A leg bracket on a field robot has a foot plate and, 379 mm above it, a head plate. This strut braces the two against sideways loads on the wheel. Its lower end stands on a tongue of the foot plate, 38 mm wide, that points inward; it is centred across the tongue, 85 mm inward of the leg's axis. Its upper end meets the head plate 195 mm further inward, straight across the robot. Both plates are level, and both ends are welded all round.

A 3 mm web, 72 high, joins the strut's outward face just above the foot. The foot plate has a 6 mm hole under the strut's centre. With 600 N down and 300 N sideways on the wheel, the strut carries up to 1.7 kN along its length, in either direction. It lives outdoors; 24 a year.

A rise of 379 and an offset of 195 give a lean of 27.2 degrees and a length of 426 mm on the centre line. The plates are parallel, so both ends take the same mitre and the saw is set once.

I use 25 x 25 x 2 tube in 6061-T6, which welds to the aluminium bracket. Its section is 181 mm², so 1.7 kN is only 9 MPa, and Euler's buckling load for a pinned strut, about 60 kN, lies beyond the metal's yield. Load does not set the size: a 2 mm wall is about as thin as I want to TIG weld all round, and the flat face gives the web a straight seam.

The tube needs no holes of its own. The hole in the foot plate lets hot air out while the last seam closes, and drains the tube afterwards.

The model, in CadQuery:

```python
"""Front strut, drawn along z from the middle of its foot; in the bracket, z leans 27.2 degrees from upright toward +x, which is inward."""

import math
import cadquery as cq

DECK_Z = 1190
THIN_WALL = 2
PLATE_T = 6
HEAD_T = 8
BRACKET_Z = 797  # underside of the foot plates
FOOT_TOP, HEAD_Z = BRACKET_Z + PLATE_T, DECK_Z - HEAD_T
BRACKET_H = HEAD_Z - FOOT_TOP
STRUT = 25
FRONT_STRUT = ((0, -85), (0, -280))

lean = math.atan2(math.dist(*FRONT_STRUT), BRACKET_H)
length, rise = BRACKET_H / math.cos(lean), STRUT * math.tan(lean)

mitred = (
    cq.Workplane("XZ")
    .polyline([(-STRUT, -rise), (STRUT, rise), (STRUT, length + rise), (-STRUT, length - rise)])
    .close()
    .extrude(STRUT, both=True)
)

bar = (
    cq.Workplane("XY", origin=(0, 0, -STRUT))
    .rect(STRUT, STRUT)
    .extrude(length + 2 * STRUT)
    .edges("|Z")
    .fillet(THIN_WALL)
    .faces(">Z")
    .workplane(origin=(0, 0, 0))
    .rect(STRUT - 2 * THIN_WALL, STRUT - 2 * THIN_WALL)
    .cutThruAll()
    .intersect(mitred)
)

result = bar
```
